In a benchtop laboratory instrument, a small cable chain must end on a flat aluminium face, and its wires must be held there so that motion never tugs at their plugs. The chain runs parallel to the face. Its end link is 8 mm thick and 13.4 mm wide, stands on edge with its width square to the face, and has a window in each broad side, 10.4 mm wide and reaching from 5 to 8 mm behind the link's end. The wires form a bundle about 5 mm thick with plugs already fitted, so they can't be threaded through a closed hole, and the chain is put on from above. The thickest in each bundle is a jacketed twisted pair, 2.6 mm thick on the base and 2.2 mm on the slide. We need 800 a year for dry indoor use, some on a fixed base and some on a moving slide.

The link is 13.4 mm wide, so I put its axis 7 mm above the face, which leaves 0.3 mm below it. Two cheeks, 1.1 mm thick, reach 9 mm along the link's broad sides, and a barb on each snaps into a window. The barbs slope at the top, so the chain presses in from above. Each cheek gives about 0.5 mm at 5.1 mm from its root: 1.5 x 1.1 x 0.5 / 5.1² = 3 % strain, which PA12 takes.

Powder printing needs no mould for these undercuts. The cheeks lie along the layers, so bending does not pull layers apart.

The wires sit in a 4.8 mm bore that squeezes the bundle slightly. A slit in its top lets them be pressed in one by one, with their plugs already on. It is 2.8 mm wide for the sake of the jacketed pairs. A slit of 2 mm would take the single wires only: it would be 0.6 mm too narrow for the pair on the base and 0.2 mm for the one on the slide, and its walls are too stiff to give way. The 2.8 mm still leave a 1 mm lip over the bore on each side. Two 3.4 mm holes, 16 mm apart in a 4 mm foot, take M3 screws whose heads just clear the middle block.

The model, in build123d:

```python
"""Chain anchor. Holds the end of a cable chain and grips its wires, which run along x."""

from build123d import *

RIGHT = (1, 0, 0)
BACK = (0, 1, 0)
UP = (0, 0, 1)
SIDES = (-1, 1)
ANCHOR_W, ANCHOR_L, ANCHOR_H, ANCHOR_PITCH, ANCHOR_BORE = 24, 10, 12, 16, 4.8
ANCHOR_AXIS = 7
ANCHOR_SLIT = 2.8  # lets in the thickest wire, a jacketed pair of 2.6
CHAIN_H = 8
CHAIN_INSIDE = (5.4, 10.4)
CHAIN_CATCH = (5, 8)
CLEARANCE = {2: 2.4, 2.2: 2.6, 2.5: 2.9, 3: 3.4, 4: 4.5, 5: 5.5, 6: 6.6}
CUT = Mode.SUBTRACT
ON = (Align.CENTER, Align.CENTER, Align.MIN)


def both(half, middle=0):
    return middle - half, middle + half


def facing(point, z_dir, x_dir=None):
    """A place whose z axis points along z_dir."""
    return Plane(point, x_dir=x_dir or (BACK if abs(z_dir[0]) > 0.5 else RIGHT), z_dir=z_dir).location


def mirrored(half):
    """The whole of an outline that is symmetric about its second axis."""
    return half + [(-u, *rest) for u, *rest in reversed(half)]


def outline(corners):
    """A polygon; a third number rounds that corner."""
    points = [corner[:2] for corner in corners]
    if sum(a[0] * b[1] - a[1] * b[0] for a, b in zip(points, points[1:] + points[:1])) < 0:
        points.reverse()
    with BuildSketch() as sketch:
        Polygon(*points, align=None)
        for u, v, radius in (corner for corner in corners if len(corner) == 3 and corner[2]):
            fillet(sketch.vertices().sort_by_distance((u, v, 0))[0], radius)
    return sketch.sketch


def prism(axis, shape, span, mode=Mode.ADD):
    """Extrudes a sketch or a list of corners over span: (y, z) along "x", (x, z) along "y", (x, y) along "z"."""
    plane, way = {"x": (Plane.YZ.offset(span[0]), RIGHT), "y": (Plane.XZ.offset(-span[0]), BACK), "z": (Plane.XY.offset(span[0]), UP)}[axis]
    sketch = outline(shape) if isinstance(shape, list) else shape
    extrude(plane * sketch, amount=span[1] - span[0], dir=way, mode=mode)


def slab(x, y, z, mode=Mode.ADD, r=0, axis="z"):
    """A block between the given faces, with the edges along axis rounded by r."""
    u, v, span = {"x": (y, z, x), "y": (x, z, y), "z": (x, y, z)}[axis]
    prism(axis, [(u[0], v[0], r), (u[1], v[0], r), (u[1], v[1], r), (u[0], v[1], r)], span, mode)


def bosses(points, way, d, length, mode=Mode.ADD):
    with Locations(*[facing(point, way) for point in points]):
        Cylinder(d / 2, length, align=ON, mode=mode)


def holes(points, way, d, depth):
    bosses(points, way, d, depth, CUT)


ANCHOR_HOLES = [(0, s * ANCHOR_PITCH / 2) for s in SIDES]


def wire_grip(middle, along, mouth):
    """A bore that grips a bundle, with a slit through which the wires are pressed in."""
    with Locations(facing(middle, along, mouth)):
        Cylinder(ANCHOR_BORE / 2, ANCHOR_L, mode=CUT)
        Box(ANCHOR_L, ANCHOR_SLIT, ANCHOR_L, align=(Align.MIN, Align.CENTER, Align.CENTER), mode=CUT)


def chain_fork(middle, along, across):
    """Two springy cheeks beyond a wire grip, whose barbs snap into the chain's end link."""
    inner, half, root = CHAIN_H / 2 + 0.1, CHAIN_INSIDE[1] / 2 - 0.1, ANCHOR_L / 2
    with BuildPart(mode=Mode.PRIVATE) as fork:
        for s in SIDES:
            slab((root - 2, root + CHAIN_CATCH[1] + 1), sorted((s * inner, s * (inner + 1.1))), both(half))
            prism("x", [(s * inner, -half), (s * (inner - 0.6), -half), (s * (inner - 0.6), half - 2), (s * inner, half)], (root + CHAIN_CATCH[0] + 0.1, root + CHAIN_CATCH[1] - 0.1))
    add(facing(middle, across, along) * fork.part)


with BuildPart() as anchor:
    slab(both(ANCHOR_L / 2), both(ANCHOR_W / 2), (0, 4), r=2)
    prism("x", mirrored([(5, 0), (5, ANCHOR_H, 2)]), both(ANCHOR_L / 2))
    chain_fork((0, 0, ANCHOR_AXIS), RIGHT, UP)
    wire_grip((0, 0, ANCHOR_AXIS), RIGHT, UP)
    holes([(x, y, 0) for x, y in ANCHOR_HOLES], UP, CLEARANCE[3], 4)

result = anchor.part
```
